- Insulates a 120 V transformer winding from the earthed core leg inside it, and is the form on which the winding's first layer is laid taut.
- The leg is 66 wide and 102 deep, and the finished coil is lowered over it. Wedges 50 wide and 200 long then fill a gap of 6 at the middle of the leg's front and rear. The sides have no wedges.
- From the coil's lower end, the turns stand from 12 to 262 up. The coil ends at 274.
- The strip to be wound is 3.7 thick and lies flat on this part.
- Neighbouring coils have only 11 between them, so build at the sides is costly.
- Endways clamping bears on the winding, not here.
- The winding averages up to 190 °C, with hot spots to 220 °C. The coil is varnished and baked.
- 9,000 a year.

The tube needs solid insulation in little thickness, good for 220 °C, and a shape that strip can follow.

- **Material and process:** aramid board 2 thick, die cut to about 359 x 274 and bent hot round the winding mandrel. A flat blank needs no tooling for a closed tube.
- **Inside 68 x 114:** 1 of play at each side of the leg lets the coil go on and costs little width. Front and rear keep the 6 for the wedges.
- **Corners:** radius 6 inside and 8 outside, so the strip bends round a curve and not over an edge.
- **Height 274:** the tube stands 12 past the turns at both ends, which lengthens the path over its edge to the core.
- **Seam:** the ends butt with a gap of 1, in the middle of a short side. That side goes to the rear, where the wedges keep the winding 2 + 6 = 8 from the leg. On a long side the open seam would lie 3 from the steel. A butt also leaves no step under the first layer.

The model, in CadQuery:

```python
"""Coil tube, its lower end on z = 0. The butt seam is drawn at the front, toward -Y.
The tube is fitted turned half round, so that the seam lies at the rear, where the wedges hold it off the core."""

import cadquery as cq

leg_w = 66
stack = 102
winding_h = 250
margin = 12
coil_h = winding_h + 2 * margin
wedge_gap = 6
tube_play, tube_t, tube_r = 1, 2, 6
butt_gap = 1


def grown(outline, by):
    """A coil outline (half width, half depth, corner radius) after a further build."""
    return outline[0] + by, outline[1] + by, outline[2] + by


tube_in = (leg_w / 2 + tube_play, stack / 2 + wedge_gap, tube_r)


def block(outline, high):
    """A solid block with the given coil outline, standing on the XY plane."""
    x, y, r = outline
    return cq.Workplane("XY").rect(2 * x, 2 * y).extrude(high).edges("|Z").fillet(r)


def butted(inner, t, high, gap=butt_gap):
    """A strip of thickness t laid once round a coil outline, its ends that far apart at the front."""
    _, y, _ = grown(inner, t / 2)
    seam = cq.Workplane("XY").center(0, -y).rect(gap, 2 * t).extrude(high)
    return block(grown(inner, t), high).cut(block(inner, high)).cut(seam)


result = butted(tube_in, tube_t, coil_h)
```
